A robot's upper arm ends its swing when an iron lug meets a steel block on the turret. Your part softens that touch.

The block is 44 mm long, 25 mm wide and stands 20 mm above a machined face. The lug comes along its length and covers the block's full width, from 2 mm above the face upward. At the end of the working range the lug is still 16.9 mm from the block's end, measured at the block's top, and it closes by 2.5 mm per degree. Its flank is as cast, with 2° of draft, and falls back a further 0.6 mm toward the lug's tip. It must touch nothing within the range, but must land on your part before 2° of overrun.

The full push of 25 kN passes through your part into the block, and may crush it. There are two blocks, one for each direction, struck on opposite ends, and one part should suit both. Grease and coolant mist reach it. It is replaced after a crash. We need 2,000 a year.

Landing before 2° means that the rubber must fill at least 16.9 − 5 = 11.9 mm of the gap. A pad of 12 mm would have only 0.1 mm to spare, and the cast lug and the moulded rubber vary by more, so some arms would land too late. The pads at both ends are therefore 14 mm thick, which makes the ring 72 mm long. That leaves 2.9 mm, or 1.2° of overrun, with 2.1 mm to spare before the limit.

The part is a closed ring round the block, with an opening of 44 × 25 mm. A loose pad on the end would rely on its bond alone; the ring is also held by the steel inside it. The long sides need only hold the ends together, so they are 3 mm thick. Both ends have the same pad, so the ring can't be fitted the wrong way round on either block.

It is 20 mm high, level with the block's top, and so covers the whole face that the lug meets. The outer corners have a 6 mm radius. Nitrile stands grease and oil. The shape has straight walls and no undercut, so a simple two-part mould presses it.

The part in CadQuery (millimetres):

```python
"""J2 buffer."""

import cadquery as cq


class Stop:
    """An end stop: a steel block, sunk against a shoulder, in a rubber ring. pad: the rubber at each end."""

    def __init__(self, long, wide, high, sunk, pad):
        self.long = long
        self.wide = wide
        self.high = high
        self.sunk = sunk
        self.pad = pad

    @property
    def reach(self):
        return self.long / 2 + self.pad


STOP = {2: Stop(44, 25, 28, 8, 14), 3: Stop(40, 20, 25, 5, 8)}
BUFFER_WALL = 3

stop = STOP[2]
height = stop.high - stop.sunk

result = (
    cq.Workplane("XY")
    .rect(2 * stop.reach, stop.wide + 2 * BUFFER_WALL)
    .extrude(height)
    .edges("|Z")
    .fillet(2 * BUFFER_WALL)
    .cut(cq.Workplane("XY").rect(stop.long, stop.wide).extrude(height))
)
```
